A swinging tool arm hinges on this pin, through 51° at each tool change, with up to about 1 kN across it. Measured from the middle of the hinge, the arm has two plain bushes of 10 mm bore from 5 to 14 mm on either side, and the fixed fork's ears, also bored 10 mm, reach from 14 to 27 mm. It works without added grease near chips and coolant, must come out when a crashed arm is replaced, and is needed 3,000 times a year.

The pin is a straight bar of one diameter, so it can be pushed out from either side. It is turned from C45, hardened and ground, because the dry bushes need a hard, smooth surface.

Ground to 9.98 mm, it slips into the 10 mm bores with 0.02 mm of play. Bending is modest: half the load, 500 N, acts 11 mm from the middle of an ear, which gives 5.5 N m and 56 MPa.

It is 62 mm long and stands 4 mm out of each ear. There a groove 1.1 mm wide and 8 mm across its floor takes a snap-on retaining ring. The grooves start 0.5 mm outside the ears, which leaves 1 mm in all for casting tolerance. They lie outside the bending span and don't weaken it. Chamfers of 0.8 mm lead the pin into the bushes.

The model, in FreeCAD:

```python
"""Pivot pin."""

import FreeCAD as App
import Part
from FreeCAD import Vector

SLIP = 0.01
PIVOT_D = 10
CLEVIS_W = 54
CLIP_AT, CLIP_GROOVE, CLIP_SLOT = CLEVIS_W / 2 + 0.5, 8, 1.1
PIVOT_END = CLIP_AT + 3.5


def tube(outside, bore, length):
    return Part.makeCylinder(outside / 2, length).cut(Part.makeCylinder(bore / 2, length))


pin = Part.makeCylinder(PIVOT_D / 2 - SLIP, 2 * PIVOT_END, Vector(0, 0, -PIVOT_END))
pin = pin.makeChamfer(0.8, [e for e in pin.Edges if isinstance(e.Curve, Part.Circle)])
for z in (CLIP_AT, -CLIP_AT - CLIP_SLOT):
    pin = pin.cut(tube(2 * PIVOT_D, CLIP_GROOVE, CLIP_SLOT).translated(Vector(0, 0, z)))

result = pin
Part.show(result)
```
